Each suction pickup of a placing machine has a spring-loaded stem that must slide without turning. You design its guide: six per machine, 600 a year.

The guide screws from above into an M12 x 1 thread through an aluminium foot, 15 thick. Measure heights from the foot's underside. The stem is stainless, a hexagon 6.95 across flats, and moves 4 up and back about 700 times an hour. Its upper fitting, a hexagon of 11 across flats, comes to rest on your top at 21. From below, a spring of 10 outside and 8.8 inside pushes on your lower end with about 2 N. At full stroke a round shoulder of 8.2 on the stem stops against the same end, with up to 39 N.

Neighbouring pickups stand at 23 pitch, and a spanner must get at it from above. The air is dusty, and nobody will oil it.

A stainless stem that slides dry needs a different metal round it. I choose C360 brass, which turns and broaches cleanly. It is nickel plated on the outside only: the hexagon is plugged in the plating bath, so that the stem runs on bare brass and keeps its play.

The hexagon is 7 mm across flats and runs through the full 21 mm: 0.05 mm of play, and a guide three times as long as it is wide. The play lets the stem turn about 0.7 degrees either way. A hexagon can be broached straight through, and needs no separate key.

Below the head is a 2 mm relief of 10.5 mm diameter, so that the head seats fully on the foot, then the M12 x 1 thread, 13 mm long. The hexagon measures 8.1 mm over its corners, which leaves 1.2 mm of wall at the relief.

The lower face is 10.8 mm across and carries the whole spring. The stem's 8.2 mm shoulder cannot enter the hexagon, so the same face is its stop.

The head is 15 mm in diameter and 6 mm high, with two flats 13 mm apart for a spanner, and leaves 8 mm to the next one.

CAD program (CadQuery, mm):

```python
"""Stem bush."""

import math
import cadquery as cq

FOOT_Z = 17
FOOT_TOP = 32
STEM_D = 7
BUSH_THREAD = 12
BUSH_TOP = 38
BUSH_HEAD = 15
BUSH_FLATS = 13
SIDES = (-1, 1)

neck, top = FOOT_TOP - FOOT_Z, BUSH_TOP - FOOT_Z

result = (
    cq.Workplane("XY")
    .circle(BUSH_THREAD / 2)
    .extrude(neck - 2)
    .faces("<Z")
    .edges()
    .chamfer(0.6)
    .faces(">Z")
    .workplane()
    .circle((BUSH_THREAD - 1.5) / 2)
    .extrude(2)
    .faces(">Z")
    .workplane()
    .circle(BUSH_HEAD / 2)
    .extrude(top - neck)
    .faces(">Z")
    .workplane()
    .pushPoints([(s * (BUSH_FLATS / 2 + 2), 0) for s in SIDES])
    .rect(4, BUSH_HEAD)
    .cutBlind(neck - top)
    .cut(cq.Workplane("XY").polygon(6, STEM_D / math.cos(math.pi / 6)).extrude(top))
)
```
